A folding warning triangle is too light to stand in the wind, so a weight is fixed behind its moulded base.

Datum: the middle of the weight, on the base's flat back.

- Mass: 0.42 kg or more.
- Five round pegs, 4 mm in diameter, rise from the base on the long centre line, at 0, ±70 and ±140 mm. They pass through the weight, and heads 8.5 mm across are then formed on them.
- The base is ABS and grows 0.09 mm per metre per °C. The pegs must not be sheared between -40 and +60 °C; assembly is at 20 °C.
- Room: 330 mm long, 46 mm high and 4.5 mm deep, centred on the datum. A folded arm lies behind it, at a slant that leaves 5.7 mm at the pegs' heads, which are 1.3 mm high.
- It lives in a damp car boot and stands in rain.
- 300,000 a year.

The room is only 4.5 mm deep, so the weight has to be dense and flat. Mild steel of 325 x 45 x 4 mm gives 58.5 cm³ × 7.85 = 0.46 kg.

At 45 mm it is as wide as a stock flat. A die of two stations pierces the holes and crops the ends square, with only the hole slugs and bar ends as scrap. Zinc plating keeps off rust.

The middle hole is round, 4.2 mm, and locates the plate. The other four are slots, because ABS moves more than steel. Cooling by 60 °C shifts an outer peg by 140 × 0.078 / 1000 × 60 = 0.66 mm. The outer slots are 1.2 mm longer than they are wide. With the 0.1 mm of play round the peg, that gives 0.7 mm each way. The inner slots are 0.6 mm longer, for half the distance. The longest slot measures 5.4 mm, so the 8.5 mm heads still cover it. No hole is narrower than the plate is thick, which spares the punches.

The part in CadQuery (millimetres):

```python
"""Ballast plate."""

import cadquery as cq

PLATE_L = 325
PLATE_W = 45
PLATE_T = 4
STAKES = 5
STAKE_PITCH = 70
STAKE_HOLE, STAKE_SLIP = 4.2, 0.6  # the outer holes are slots, each so much longer, as the base grows more than the steel


def plate_slots():
    """The middle of each slot in the ballast plate, and how much longer than wide it is."""
    return [(k * STAKE_PITCH, abs(k) * STAKE_SLIP) for k in range(-(STAKES // 2), STAKES // 2 + 1) if k]


plate = cq.Workplane("XY").rect(PLATE_L, PLATE_W).extrude(PLATE_T)
plate = plate.faces(">Z").workplane(origin=(0, 0, PLATE_T)).hole(STAKE_HOLE)
for x, slip in plate_slots():
    slot = cq.Workplane("XY", origin=(x, 0, 0)).slot2D(slip + STAKE_HOLE, STAKE_HOLE).extrude(PLATE_T)
    plate = plate.cut(slot)

result = plate
```
